- Travels along a tape robot's platform and carries a gripper that turns on it.
- Datum: the gripper's pivot axis (x, y 0) and the platform's floor (z 0). It travels along y.
- Two steel guide rods, 8 mm, at x ±60, z 7.5.
- Fixed stops 417 mm apart; travel at least 345 mm.
- GT2 belt, 6 mm wide, z 2.6 to 8.6, its back at x 66.6 and its teeth toward +x. It pulls with up to 16 N and is in place first.
- Gripper: underside at z 14, resting on this part. Its 4.2 mm pivot post ends at z 5 and takes an M3 screw from below.
- The gripper's motor has an 18-tooth, module 1 pinion at radius 40, z 6.2 to 10.4. It turns the gripper 90° each way against hard stops; a 4.2 mm post at radius 20, toward +y at mid-turn, reaches down to z 9.
- A flat cable, 10 mm wide, lies on the floor under this part at x -18, up to z 0.5. Beyond the part it loops back, enters from +y and coils round the pivot.
- Runs dry; 3,000 a year.

Sliding on steel rods without grease points to acetal, and one moulding can hold the ways, the gear and the belt's grip. The deck is 70 mm long, which gives 347 mm between the stops.

Four bearing blocks, 12 mm long, stand at the corners. The ways are 8.2 mm round on the belt's side and 0.6 mm wider on the other, so rods slightly out of parallel cannot bind. The belt pulls only 7 mm from the round way, which keeps the twist small.

A pinion at radius 40 needs 2 × 40 - 18 = 62 teeth on the fixed gear. A ring above it, 59 mm across, carries the gripper. Inside are the pivot hub, room for the cable's coil and two ribs that meet the post at ±90°. The cable enters through a tunnel under the teeth, 12 x 3 mm.

The belt lug is open below, so the carriage drops onto the belt. Eleven grooves share 16 N, about 1.5 N a tooth. Two slides in the mould form the ways.

The model, in FreeCAD:

```python
"""Carriage. Its z 0 lies 2 mm below the platform's floor; x and y start at the pivot's axis."""

import FreeCAD as App
import Part
from FreeCAD import Vector
from math import acos, cos, pi, radians, sin, tan

T = 1
DRAFT = 1
SUN_TEETH = 62
GUIDE_D = 8
GUIDE_X = 60
GUIDE_Z = 9.5
BELT_X = 73.4
BELT_Z = 4.6
PULLEY_R = 20 / pi
BELT_R, BELT_W, BELT_PITCH = (PULLEY_R - 0.25, PULLEY_R + 0.4), 6, 2  # GT2: the belt's back, round a pulley
CARRIAGE_L = 70
SWING = 90
CARRIAGE_Z, BEARING_L, BELT_GRIP, PIVOT_L = 3, 12, BELT_X - PULLEY_R, 10
LANE_X = -18
TUNNEL_Y = (11, 32)
TUNNEL_Z = 6
FLOOR_Z = 16


def about(middle, size):
    return middle - size / 2, middle + size / 2


def block(x, y, z):
    return Part.makeBox(x[1] - x[0], y[1] - y[0], z[1] - z[0], Vector(x[0], y[0], z[0]))


def drafted(x, y, z, taper):
    """A block that narrows upwards by the taper."""
    a, b, height = (x[1] - x[0]) / 2, (y[1] - y[0]) / 2, z[1] - z[0]
    inset = height * tan(radians(taper))
    # a wedge narrows along y, so it is stood up on z
    wedge = Part.makeWedge(-a, 0, -b, inset - b, inset - a, a, height, b, b - inset, a - inset)
    wedge.rotate(Vector(0, 0, 0), Vector(1, 0, 0), 90)
    wedge.translate(Vector(sum(x) / 2, sum(y) / 2, z[0]))
    return wedge


def cone(d, span, taper):
    """A round about z; it narrows from span[0] to span[1] by the taper."""
    length = abs(span[1] - span[0])
    way = Vector(0, 0, 1 if span[1] > span[0] else -1)
    return Part.makeCone(d / 2, d / 2 - length * tan(radians(taper)), length, Vector(0, 0, span[0]), way)


def toothed(teeth, span, m=1):
    """An involute wheel about z, with a tooth on +x and 0.15 m of backlash to its like."""
    pitch = m * teeth / 2
    base, root, tip = pitch * cos(radians(20)), pitch - 1.25 * m, pitch + m
    middle = (2 * root + tip) / 3
    involute = lambda r: tan(acos(base / r)) - acos(base / r)
    half = lambda r: (pi / 2 - 0.075) / teeth + involute(pitch) - involute(r)
    polar = lambda r, a: Vector(r * cos(a), r * sin(a), span[0])
    start = polar(root, -half(root))
    edges = []
    for k in range(teeth):
        a = 2 * pi * k / teeth
        foot = polar(root, a - half(root)) if k else start
        rise, fall = polar(tip, a - half(tip)), polar(tip, a + half(tip))
        end = polar(root, a + half(root))
        following = polar(root, a + 2 * pi / teeth - half(root)) if k < teeth - 1 else start
        edges += [
            Part.Arc(foot, polar(middle, a - half(middle)), rise).toShape(),
            Part.LineSegment(rise, fall).toShape(),
            Part.Arc(fall, polar(middle, a + half(middle)), end).toShape(),
            Part.LineSegment(end, following).toShape(),
        ]
    return Part.Face(Part.Wire(edges)).extrude(Vector(0, 0, span[1] - span[0]))


deck, half = (CARRIAGE_Z, CARRIAGE_Z + 2), CARRIAGE_L / 2
carriage = (
    block(about(0, 2 * GUIDE_X + 12), (-half, half), deck)
    .fuse(toothed(SUN_TEETH, (deck[1], 12.5)))
    .fuse(cone(SUN_TEETH - 3, (12.5, FLOOR_Z), DRAFT))  # thrust ring
    .cut(cone(SUN_TEETH - 7, (FLOOR_Z, deck[1]), DRAFT))
)

for s in (-1, 1):  # ribs that stop the turn
    profile = [(-1, 0), (1, 0), (0.9, 8), (-0.9, 8), (-1, 0)]
    outline = Part.makePolygon([Vector(x - s * 3.1, 28, deck[1] + z) for x, z in profile])
    rib = Part.Face(outline).extrude(Vector(0, -12, 0))
    rib.rotate(Vector(0, 0, 0), Vector(0, 0, 1), s * SWING)
    carriage = carriage.fuse(rib)
    for y in ((-half, BEARING_L - half), (half - BEARING_L, half)):
        carriage = carriage.fuse(drafted(about(s * GUIDE_X, 12), y, (deck[1], FLOOR_Z - 0.8), 0.5))

pivot = Part.makeCylinder(6.6 / 2, FLOOR_Z + T - PIVOT_L + 0.1 - deck[0], Vector(0, 0, deck[0]))
carriage = (
    carriage.fuse(cone(10.5, (deck[1], FLOOR_Z - 0.3), DRAFT))
    .cut(pivot)
    .cut(cone(4.5, (FLOOR_Z, deck[1]), 0.5))
)

carriage = carriage.fuse(drafted(about(BELT_GRIP + 0.4, 5.8), (-12, 12), (deck[0], 13), 0.5))
back, land, grip = BELT_X - BELT_R[1] - 0.05, BELT_X - BELT_R[0] + 0.05, (deck[0], BELT_Z + BELT_W + 0.4)
carriage = carriage.cut(block((back, land), (-12, 12), grip))
for k in range(-5, 6):  # eleven of the belt's teeth lie in these grooves
    carriage = carriage.cut(block((back, land + 0.75), about(k * BELT_PITCH, 1.2), grip))

# the flat cable passes under the teeth and coils round the hub
carriage = carriage.cut(block(about(LANE_X, 12), TUNNEL_Y, (deck[0], TUNNEL_Z)))

# Round on the belt's side and slotted on the other, so that the rods cannot bind.
way_r = GUIDE_D / 2 + 0.1
round_way = Part.makeCylinder(way_r, CARRIAGE_L, Vector(GUIDE_X, -half, GUIDE_Z), Vector(0, 1, 0))
left, right = about(-GUIDE_X, 0.6)
low, high = GUIDE_Z - way_r, GUIDE_Z + way_r
slot = Part.Wire([
    Part.LineSegment(Vector(left, -half, low), Vector(right, -half, low)).toShape(),
    Part.Arc(
        Vector(right, -half, low), Vector(right + way_r, -half, GUIDE_Z), Vector(right, -half, high)
    ).toShape(),
    Part.LineSegment(Vector(right, -half, high), Vector(left, -half, high)).toShape(),
    Part.Arc(
        Vector(left, -half, high), Vector(left - way_r, -half, GUIDE_Z), Vector(left, -half, low)
    ).toShape(),
])
slotted_way = Part.Face(slot).extrude(Vector(0, CARRIAGE_L, 0))
carriage = carriage.cut(round_way).cut(slotted_way)

result = carriage.removeSplitter()
Part.show(result)
```
